This housing holds a crawler's zoom camera and nods 140 degrees each way between two fixed cheeks. Zero is the tilt axis at mid-height; z runs along the axis.

Cheeks: faces at z ±29.5. The fork behind is scooped to 52.5 mm radius. At both ends go a bearing of 12 mm outside diameter from z 22.8 to 25.3, a 14 x 3 mm shaft seal outside it, and a 3 mm stop pin 15 mm behind the axis. The upper end also takes a ring magnet, 24 x 17 x 5.

Front: a face plate 23 mm ahead of the axis, M2.5 at x ±29, z ±24, over a 1 mm O-ring. Inside: a camera 42 x 32, reaching 17 mm behind the axis; a gear 41 mm across on the axis, z 17 to 21.5; its pinion, 11 mm across, 25 mm behind. The motor's bracket bolts on 20 mm behind the axis, M3 at x ±20, z 6.

Depth 50 m; 150 a year.

Everything turns inside the fork, so the back is a cylinder of 46 mm radius, 6.5 mm clear of the scoop. The ends lie at z ±29, which leaves 0.5 mm to each cheek.

The main room is 58 x 44 mm and opens to the front, so one cutter direction makes room and seal groove. Its floor lies 20 mm behind the axis. The gear's tips reach 20.5 mm and the pinion's 30.5, so a narrower pocket, 28 mm wide, goes on to 32 mm.

Top and bottom are 7 mm thick. The face plate does not build in their front edge, and the pocket runs on behind, so they are reckoned across the 58 mm between the side walls. At 0.5 MPa they see about 0.5 × 0.5 × (58/7)² = 17 MPa. They need that thickness for the seats: bearing and seal go in from outside, in line with the axis, and the magnet's recess is 5.1 mm deep. The 1.9 mm left under it sees about 0.5 × 58² / 24 × 6 / 1.9² = 116 MPa, under half of the 240 MPa at which 6061-T6 yields.

It is milled from 6061 and anodised. The 0.8 mm face groove squeezes the O-ring by 20%.

The part in CadQuery (millimetres):

```python
"""Tilt housing."""

import cadquery as cq

FINE_W = 1.5
FINE_D = 0.8
TILT_MAGNET = (17, 24, 5)
STOP_R = 15
STOP_DEPTH = 3.5
TILT_X, TILT_Z, TILT_R, FACE_Y = 38, 29, 46, -23
TILT_ROOM = (58, 44, 10)
TILT_FLOOR = 20
TILT_BEARING_Z = 22.8
BRACKET_SCREWS = [(20, 6), (-20, 6)]
TILT_BEARING = (8, 12, 2.5)
TILT_SEAL = (10, 14, 3)
FACE_SCREWS = [(sx * 29, sy * 24) for sx in (1, -1) for sy in (1, -1)]
PITCH = {1.6: 0.35, 2: 0.4, 2.5: 0.45, 3: 0.5, 4: 0.7, 5: 0.8, 6: 1, 8: 1.25}
TIGHT = 0.01  # N7 seats of pressed rings


def xz(y):
    """The plane across the crawler at y; it faces the front."""
    return cq.Workplane("XZ", origin=(0, y, 0))


def window(width, height, r, y, depth):
    """A block with rounded corners that runs from y to the rear."""
    return xz(y).rect(width, height).extrude(-depth).edges("|Y").fillet(r)


def tilt_room(grow, depth):
    w, h, r = TILT_ROOM
    return window(w + 2 * grow, h + 2 * grow, r + grow, FACE_Y, depth)


def turn(profile, plane):
    """Revolves (radius, height) corners about the plane's y axis."""
    return plane.polyline(profile).close().revolve(360, (0, 0), (0, 1))


def tap(d, depth):
    """The cutter of a blind tapped hole that runs to the rear."""
    pitch = PITCH[d]
    core, drilled = (d - pitch) / 2, depth + 2 * pitch
    end = [(core, depth), (core, drilled), (0, drilled + 0.36 * core)]
    return turn([(0, 0), (d / 2, 0), (d / 2, depth), *end], cq.Workplane("XY"))


h = TILT_ROOM[1] / 2
housing = (
    xz(FACE_Y)
    .moveTo(32.5, TILT_Z)
    .threePointArc((TILT_X, 0), (32.5, -TILT_Z))
    .lineTo(-32.5, -TILT_Z)
    .threePointArc((-TILT_X, 0), (-32.5, TILT_Z))
    .close()
    .extrude(FACE_Y - TILT_R - 1)
    .intersect(cq.Workplane("XY").circle(TILT_R).extrude(40, both=True))
    .cut(tilt_room(0, TILT_FLOOR - FACE_Y))
    .cut(window(28, 2 * h, 6.5, TILT_FLOOR, 12))
)

# The seal groove around the room
seal_groove = tilt_room(2.2 + FINE_W / 2, FINE_D).cut(tilt_room(2.2 - FINE_W / 2, FINE_D))
housing = housing.cut(seal_groove)

# Shaft bores: lead-in, seal seat, bearing seat and drilled hole
seal_r = TILT_SEAL[1] / 2
bearing_r = (TILT_BEARING[1] - TIGHT) / 2
shaft_bore = turn(
    [
        (0, TILT_Z),
        (seal_r + 0.3, TILT_Z),
        (seal_r, TILT_Z - 0.3),
        (seal_r, TILT_Z - TILT_SEAL[2]),
        (bearing_r, TILT_Z - TILT_SEAL[2]),
        (bearing_r, TILT_BEARING_Z),
        (10.5 / 2, TILT_BEARING_Z),
        (10.5 / 2, h),
        (0, h),
    ],
    xz(0),
)

# H7 holes of the stop pins, drilled a little deeper
stop_d = 3
stop_hole = turn(
    [
        (0, 0),
        (stop_d / 2, 0),
        (stop_d / 2, -STOP_DEPTH),
        (stop_d / 2 - 0.1, -STOP_DEPTH),
        (stop_d / 2 - 0.1, -STOP_DEPTH - 1),
        (0, -STOP_DEPTH - 1 - 0.18 * stop_d),
    ],
    cq.Workplane("XZ", origin=(0, STOP_R, TILT_Z)),
)

for cutter in (shaft_bore, stop_hole):
    housing = housing.cut(cutter).cut(cutter.mirror("XY"))

# The magnet's recess
magnet_recess = (
    cq.Workplane("XY", origin=(0, 0, TILT_Z))
    .circle(TILT_MAGNET[1] / 2 + 0.05)
    .circle(TILT_MAGNET[0] / 2 - 0.05)
    .extrude(-(TILT_MAGNET[2] + 0.1))
)
housing = housing.cut(magnet_recess)

for x, z in FACE_SCREWS:
    housing = housing.cut(tap(2.5, 8).translate((x, FACE_Y, z)))
for x, z in BRACKET_SCREWS:
    housing = housing.cut(tap(3, 6.5).translate((x, TILT_FLOOR, z)))

result = housing
```
